We need 3,000 a year of a part that joins a linear guide's block to the upright plate carrying a 3D printer's head. The plate comes off for service; the block's joint should stay undisturbed.

Sizes are in mm from the plate's middle screw (sideways), the block's downward mounting face (height) and the rail's centre line (depth).

- Block: 27 front to back, centred on the rail; steel body 21.7 long, its middle 1 to the left. Four M3 threads, 3.5 deep, 15 apart along and 20 across.
- Plate: back face 19.8 in front; three M4 screws 11.5 apart, 9 down, reaching 6.2 past that face; lower edge 16 down. Its back is free only below a line 4.4 above the block's face.
- Both neighbours must be located square, not just clamped.
- Load: 100 N up or down, 34.8 in front.
- Stay within 19 either side. Indoors.

The two neighbours meet at a right angle and the section is nearly the same all along, so this is a 6063-T6 angle profile, sawn to 36 mm. An extruded face is not true enough to set the head by, so the seats for block and plate are milled square to each other.

The leg under the block is 5 mm thick. An M3 x 8 screw then enters the block by 3 mm of its 3.5 mm. The hand load bends the leg most at the front screw holes: 100 × 24.8 / 122 = 20 MPa.

A 4 mm shoulder bears on the block's side and squares the bracket to the rail. The foot is 6.3 mm thick and tapped M4 right through, just enough for the 6.2 mm of screw. It starts 4 mm above the block's face, inside the free part of the plate's back. A 2 mm kerb along its lower edge sets the plate's height before the screws are tightened.

The model, in FreeCAD:

```python
"""Block bracket. x runs right from the plate's middle screw, y down with the block's face at 13, z back with the rail's centre line at 34.8."""

import FreeCAD as App
import Part
from FreeCAD import Vector

CLEAR = {2: 2.2, 3: 3.4, 4: 4.5}
BEAM_Z = 34.8  # the rail's centre line
BLOCK_X = 5  # less CARRIAGE_X, this is the block's middle in x
BODY_W = 27
BODY_TOP = 13
MOUNT_ALONG = 15
MOUNT_ACROSS = 20
CARRIAGE_X = 6
PLATE_T = 4
HOOD_W = 36
HOOD_H = 27
PLATE_FAR = 29
STANDOFF_L = 11
PLATE_Z = STANDOFF_L
PLATE_BACK = PLATE_Z + PLATE_T
HOOD_Z = PLATE_Z + HOOD_H
PLATE_SCREW_PITCH = 11.5
PLATE_SCREW_Y = 22
PLATE_SCREWS = [(k * PLATE_SCREW_PITCH, PLATE_SCREW_Y) for k in (-1, 0, 1)]
BRACKET_TOP = BEAM_Z + BODY_W / 2
BRACKET_T, BLOCK_SHOULDER, BRACKET_R = 5, 4, 0.5
HEEL_TOP = BEAM_Z - BODY_W / 2
KERB_W, KERB_H = 2, 2  # the plate's lower edge lies against it
RIB_W = 1.3
RIB_H, RIB_R = 0.5, 1.75
BLOCK_SCREWS = [(BLOCK_X - CARRIAGE_X + i * MOUNT_ALONG / 2, BEAM_Z + j * MOUNT_ACROSS / 2) for i in (-1, 1) for j in (-1, 1)]


def bracket_corners(stock=0):
    """The angle profile as (y, z, radius); stock is what the extrusion has on the faces that are milled."""
    near, back, far, foot = BODY_TOP - BLOCK_SHOULDER, BODY_TOP + BRACKET_T, PLATE_FAR + KERB_W, PLATE_BACK - KERB_H
    return [(near, PLATE_BACK - stock, 0), (PLATE_FAR - stock, PLATE_BACK - stock, 0), (PLATE_FAR - stock, foot, 0), (far, foot, BRACKET_R),
            (far, HEEL_TOP, BRACKET_R), (back, HEEL_TOP, BRACKET_R), (back, BRACKET_TOP, BRACKET_R),
            (BODY_TOP - RIB_H, BRACKET_TOP, 0), (BODY_TOP - RIB_H, HEEL_TOP + stock, 0), (near, HEEL_TOP + stock, 0)]


points = [Vector(-HOOD_W / 2, y, z) for y, z, _ in bracket_corners()]
section = Part.Face(Part.makePolygon(points + points[:1]))
bracket = section.extrude(Vector(HOOD_W, 0, 0))
rounded = [Vector(0, y, z) for y, z, r in bracket_corners() if r]
bracket = bracket.makeFillet(BRACKET_R, [e for e in bracket.Edges if any(e.CenterOfMass.distanceToPoint(p) < 0.01 for p in rounded)])

# the block's seat, which leaves a rib at the right edge
seat = Part.makeBox(2 * HOOD_W, RIB_H, 2 * BODY_W, Vector(HOOD_W / 2 - RIB_W - 2 * HOOD_W, BODY_TOP - RIB_H, HEEL_TOP))
seat = seat.makeFillet(RIB_R, [e for e in seat.Edges if abs(e.Length - RIB_H) < 0.01])
bracket = bracket.cut(seat).removeSplitter()

holes = [Part.makeCylinder(CLEAR[3] / 2, 2 * BRACKET_T, Vector(x, BODY_TOP - BLOCK_SHOULDER, z), Vector(0, 1, 0)) for x, z in BLOCK_SCREWS]
holes += [Part.makeCylinder(4 / 2, HOOD_Z, Vector(x, y, 0)) for x, y in PLATE_SCREWS]
bracket = bracket.cut(holes)

result = bracket.removeSplitter()
Part.show(result)
```
